When the clamp knob of a thermal cycler is turned far enough, two sprung balls click over a ring and so limit the force on the samples. The ring turns with the knob, in a 50.3 mm pocket with 4.2 mm of height and four keys, 4 mm wide and 90 degrees apart, that reach in to 23.6 mm from the axis; inside it turns a 41.3 mm rotor, from which the two opposite 4 mm balls press outward with 11 N each, their centres at 19.8 mm radius when at rest. It must slip at about 0.42 N m and come to rest every 30 degrees, where a locking pin finds its hole, and keep that torque through years of daily clicking; yearly need, 1,500.

The notches' slope sets the slipping torque. With flanks at 35 degrees and a friction angle of about 8.5 degrees, two balls give 2 x 11 x tan 43.5° x 20 mm = 0.42 N m. This is an estimate, to be tested.

Twelve notches give a rest every 30 degrees. Their roots have a 1.5 mm radius, smaller than the ball's 2 mm, so the ball sits on both flanks without play. A cutter of up to 3 mm can still mill them.

The ring is 50 mm outside, 42 mm inside and 4 mm thick, so it clears the rotor by 0.35 mm and lies loosely in the pocket. Four keyways, 4.2 mm wide, take the knob's keys. They lie midway between notches, where 2.3 mm of steel remains. In line with a notch it would be 1.4 mm.

The balls touch the flanks at points and would dent soft steel, which would change the torque. So the ring is C45, laser cut, milled in the bore and then hardened.

CAD program (FreeCAD, mm):

```python
"""Detent ring. Hardened, and keyed in the knob; it keeps the balls in the rotor, and they click through its notches"""

import math
import FreeCAD as App
import Part
from FreeCAD import Vector

BORE_R = 21
KNOB_TURN = 15
BALL_D = 4
BALL_R = 19.8
RING_R, RING_T, NOTCHES, FLANK, KEYS, KEY_W = 25, 4, 12, 35, 4, 4  # the detent ring; its flanks are far from locking the balls
NOTCH_R = 1.5  # the rounding at the bottom of a notch

ORIGIN, Z = Vector(0, 0, 0), Vector(0, 0, 1)


def tan(angle):
    return math.tan(math.radians(angle))


def polar(shape, count, start=0):
    """Copies of the shape, evenly spaced around the Z axis."""
    return [shape.rotated(ORIGIN, Z, start + i * 360 / count) for i in range(count)]


# The bore's seam is turned into a notch, so that it leaves no edge
bore = Part.makeCylinder(BORE_R, RING_T).rotated(ORIGIN, Z, -KNOB_TURN)
ring = Part.makeCylinder(RING_R, RING_T).cut(bore)

# A notch on the X axis: two flanks that open inwards, and an arc tangent to both
slant = math.hypot(1, tan(FLANK))
tip = BALL_R + BALL_D / 2 * slant  # where the flanks would meet
centre = tip - NOTCH_R * slant
arc_x = centre + NOTCH_R / slant
arc_y = NOTCH_R * tan(FLANK) / slant
low = Vector(tip - 3 * tan(FLANK), -3, 0)
high = Vector(tip - 3 * tan(FLANK), 3, 0)
arc_low = Vector(arc_x, -arc_y, 0)
arc_high = Vector(arc_x, arc_y, 0)
profile = Part.Wire([
    Part.LineSegment(low, arc_low).toShape(),
    Part.Arc(arc_low, Vector(centre + NOTCH_R, 0, 0), arc_high).toShape(),
    Part.LineSegment(arc_high, high).toShape(),
    Part.LineSegment(high, low).toShape(),
])
notch = Part.Face(profile).extrude(Vector(0, 0, RING_T))

key = Part.makeBox(3.4, KEY_W + 0.2, RING_T, Vector(RING_R - 3.4 / 2, -(KEY_W + 0.2) / 2, 0))

result = ring.cut(polar(notch, NOTCHES, -KNOB_TURN) + polar(key, KEYS)).removeSplitter()
Part.show(result)
```
